A rubber sensor module stands on two small plates, each on one coil spring; this is that plate. Its job is to split the spring's force evenly between two sensors, whose forces arrive 14 mm either side of the spring's axis. The spring is 17 mm across and gives 300 N in use, 382 N at the stop. The stop is a panel below with an 18 mm hole round the spring; toward the module's middle it is open again from 12.5 mm off the axis. Beside some of the plates a screw's head stands on the panel, 5.6 mm across and 2.4 mm high, 7 mm along and 12.5 mm to the side of the axis. The module has two 3 mm pegs, 2.5 mm long, 15 mm either side of the axis, and is glued on. An M3 shoulder screw with 4 mm of thread comes up the spring's axis; the module has 1.5 mm of room for its tip. Modules follow each other every 25 mm. A 2 mm cable runs down past one end, 20.5 mm along and 5.5 mm to the side. Water all round; 288 a year.

The plate is symmetrical about the spring, so equal arms give equal forces. I make it 42 mm long, which reaches past both sensors' lines of force and well beyond the 18 mm hole, so it lands on the panel at the stop: with 12 mm of its outer end, and at the inner end on the 3.5 mm strip between the hole and the opening. At 18 mm wide, it gives the spring a full seat and leaves 7 mm to the next one, where a screw's head has 0.7 mm to spare on each side.

The ends taper to 7 mm. At full width an end would cover the cable; tapered, it clears it by at least 0.6 mm. Both ends are alike, so it can't be fitted the wrong way round.

It is cut from 3 mm 6061-T6. At the stop the middle bends with 191 x 14 = 2.7 N·m. Beside the M3 thread 15 mm of width remains, which gives 119 MPa, half of yield. The 3 mm also holds three quarters of the screw's thread, and the last millimetre stands in the module's dimple. The pegs' holes are 3.1 mm.

The model, in build123d:

```python
"""Rocker. It shares its spring's force evenly between two elements."""

from build123d import *

ROCKER_L = 42
ROCKER_W = 18
ROCKER_TIP_W = 7
ROCKER_T = 3
ROCKER_CORNER = 2
PEG_D = 3
PEG_Y = 15
PEG_PLAY = 0.1
ROW_THREAD_D = 3
PEGS = [(0, y * PEG_Y) for y in (1, -1)]


def rocker_sketch():
    with BuildSketch() as rocker:
        half = [(ROCKER_TIP_W / 2, -ROCKER_L / 2), (ROCKER_W / 2, -ROCKER_W / 2), (ROCKER_W / 2, ROCKER_W / 2), (ROCKER_TIP_W / 2, ROCKER_L / 2)]
        Polygon(*half, *[(-x, y) for x, y in reversed(half)], align=None)
        fillet(rocker.vertices(), ROCKER_CORNER)
        with Locations(*PEGS):
            Circle((PEG_D + PEG_PLAY) / 2, mode=Mode.SUBTRACT)
    return rocker.sketch


with BuildPart() as rocker:
    extrude(rocker_sketch(), ROCKER_T)
    Hole(ROW_THREAD_D / 2)

result = rocker.part
```
